We need the wall that closes the front of the cabin and holds the thin pod shell to shape. The craft flies by radio with nobody aboard, so the wall sees no pressure and no seat loads, only the shell's own push and a technician's arm.

Heights count from the hall floor, widths from the craft's centre. The wall stands upright against the front of two posts, 140 to 180 mm out on each side. Its outline follows the shell's inner surface, about 1.2 m wide there and up to about 1.28 m high. Below, it stands on floor boards at 571 mm and on two beams, 140 to 180 mm out, whose tops lie at 685 mm. Two more tubes pass through at 1,060 to 1,120 mm, equally far out.

A hand with a spanner must reach the bolts just ahead of it, beside the beams and between them. Three a year.

With hardly any load, stiffness for little mass decides. I take plywood 3 mm thick, which can be glued to frame and shell, and a router cuts the free outline from the shell's surface without a tool. The edge stays bare for the glue and is sanded to the formed shell, which never comes out exact.

One notch 374 mm wide straddles both beams, with its top edge at 689 mm, 4 mm above them. One slot of the same width passes both upper tubes with 2 mm above and 4 mm below.

The 4 mm are for the welds. The posts are welded to the beams and to the upper tubes, and a bead of about 3 mm lies across the front of each joint. A notch that rested on the beams would foul it by 3 mm, and a slot with only 2 mm below the tubes by 1 mm, so the wall would not seat against the posts. Now both edges clear the beads by 1 mm. The price is that the wall does not stand on the beams, as the brief has it: the floor boards and the glue on the posts carry it.

For hands I cut three openings, 180 × 260 mm with 50 mm corners, centred at 870 mm height: one in the middle and one 330 mm out on each side. The strips between them are 150 mm wide and lie in front of the posts, so the glue joints keep their full width.

CAD program (CadQuery, mm):

```python
"""Front bulkhead, lying flat: x runs to the craft's right, y up from the hall floor, z aft from the wall's front face.

The pod's and the frame's numbers below are the craft's own: x aft, y to the right, z up.
"""

import math
from itertools import accumulate
import cadquery as cq

Y = cq.Vector(0, 1, 0)
SIDES = (-1, 1)  # left and right
BOND = 0.15


def tan(a):
    return math.tan(math.radians(a))


LOW_Z, TOP_Z, CHORD_Y = 625, 1090, 160  # centre lines of the chords
DEEP = (40, 120, 2)
CHORD = (40, 60, 1.5)
SQUARE = (40, 40, 1.5)
HALF = SQUARE[0] / 2
OUTER_Y = CHORD_Y + HALF
KEEL_BOTTOM = LOW_Z - DEEP[1] / 2
CABIN_POST_X = 945
POD_HALF, POD_WALL, POD_DRAFT, POD_POLE = 625, 4, 2.5, cq.Vector(-150, 0, 1040)
POD_PROFILE = [  # the centre section: x, z, and how full the side is from there (2 round, 7 nearly square)
    (-1200, 850, 6), (-1198, 1060, 6), (-1140, 1195, 5.5), (-960, 1292, 4.8), (-600, 1440, 3.9), (-200, 1565, 3.3), (200, 1630, 3.2),
    (560, 1625, 3.4), (850, 1515, 4.8), (975, 1385, 6.5), (1005, 1120, 7), (1010, 820, 7), (975, 600, 6.5), (800, 492, 5.5),
    (450, 435, 4.6), (0, 402, 4.2), (-500, 398, 4.4), (-900, 410, 5), (-1110, 470, 5.5), (-1190, 625, 6)]
POD_BUTTOCKS = (0, 0.1, 0.2, 0.3, 0.4, 0.5, 0.59, 0.68, 0.76, 0.83, 0.89, 0.935, 0.966, 0.984, 0.993, 0.997, 0.999)  # of POD_HALF
FLOOR_T = 6
BULKHEAD_T = 3
FRONT_BULKHEAD_X = -CABIN_POST_X - HALF - BULKHEAD_T
FLOOR_Z = KEEL_BOTTOM + FLOOR_T
HAND_HOLE, HAND_HOLE_Y, HAND_HOLE_Z = (180, 260, 50), 330, 870  # to the bolts just ahead of the wall
POD_RUN = [0, *accumulate(math.dist(a[:2], b[:2]) for a, b in zip(POD_PROFILE, POD_PROFILE[1:] + POD_PROFILE[:1]))]


def buttock_points(part):
    """The points of the skin that lie this part of the half width out from the centre plane."""
    points = []
    for x, z, full in POD_PROFILE:
        ray = cq.Vector(x, 0, z) - POD_POLE
        lean = 1 - tan(POD_DRAFT) * part * POD_HALF / ray.Length
        points.append(POD_POLE + ray * ((1 - part ** full) ** (1 / full) * lean) + Y * (part * POD_HALF))
    return points


def buttock(part, depth):
    """A buttock line, moved this deep under the skin."""
    points = buttock_points(part)
    line = cq.Edge.makeSpline(points, periodic=True, parameters=POD_RUN)
    moved = [
        p - line.tangentAt(run, mode="parameter").cross(q - p).normalized() * depth
        for run, p, q in zip(POD_RUN, points, buttock_points(part + 1e-5))
    ]
    if part in (POD_BUTTOCKS[0], POD_BUTTOCKS[-1]):  # the first and last stay flat
        moved = [cq.Vector(p.x, part * (POD_HALF - depth), p.z) for p in moved]
    return cq.Edge.makeSpline(moved, periodic=True, parameters=POD_RUN)


def panelled(line):
    """A buttock line as one Bezier curve for each panel of the skin."""
    curve = line._geomAdaptor()
    knots = [(run, cq.Vector(curve.Value(run)), cq.Vector(curve.DN(run, 1)) * (1 / 3)) for run in POD_RUN]
    return cq.Wire.assembleEdges([
        cq.Edge.makeBezier([p, p + u * (b - a), q - v * (b - a), q])
        for (a, p, u), (b, q, v) in zip(knots, knots[1:])
    ])


def pod_body(depth=0):
    """The right half of the pod as a solid, this deep under the skin."""
    return cq.Solid.makeLoft([panelled(buttock(part, depth)) for part in POD_BUTTOCKS])


SLOT_R, SLOT_GAP = 7, 2
BEAD_GAP = 4  # where a post is welded to a chord, a bead of 3 lies across its front


def opening(points, width, height, radius):
    """Cutters for round-cornered openings centred on these points."""
    return (
        cq.Workplane("XY")
        .pushPoints(points)
        .rect(width, height)
        .extrude(BULKHEAD_T)
        .edges("|Z")
        .fillet(radius)
    )


def chord_slot(z, depth):
    return opening([(0, z)], 2 * (OUTER_Y + SLOT_R), depth + 2 * SLOT_GAP, SLOT_R)


def pod_section(x):
    """The room inside the right half of the pod at this x, less the glue line."""
    cutting_plane = cq.Face.makePlane(6000, 6000, (x, 0, 0), (1, 0, 0))
    section = pod_body(POD_WALL + BOND).intersect(cutting_plane).clean().Faces()[0]
    return cq.Plane.named("YZ", (x, 0, 0)).toLocalCoords(section)


def bulkhead_blank(x):
    """Stands on the floor boards, clear of the posts' weld beads on both keels. Its edge is sanded to the formed shells before they are bonded."""
    half = cq.Solid.extrudeLinear(pod_section(max(x, x + BULKHEAD_T, key=abs)), cq.Vector(0, 0, BULKHEAD_T))
    above_floor = cq.Workplane("XY", origin=(0, FLOOR_Z, 0)).box(
        4 * POD_HALF, 2 * POD_HALF, BULKHEAD_T, centered=(True, False, False)
    )
    return (
        cq.Workplane(obj=half)
        .mirror("YZ", union=True)
        .intersect(above_floor)
        .cut(chord_slot(KEEL_BOTTOM + BEAD_GAP - SLOT_GAP, 2 * DEEP[1]))
        .cut(opening([(s * HAND_HOLE_Y, HAND_HOLE_Z) for s in SIDES], *HAND_HOLE))
    )


result = (
    bulkhead_blank(FRONT_BULKHEAD_X)
    .cut(chord_slot(TOP_Z - (BEAD_GAP - SLOT_GAP) / 2, CHORD[1] + BEAD_GAP - SLOT_GAP))  # deeper below, for the beads
    .cut(opening([(0, HAND_HOLE_Z)], *HAND_HOLE))
)
```
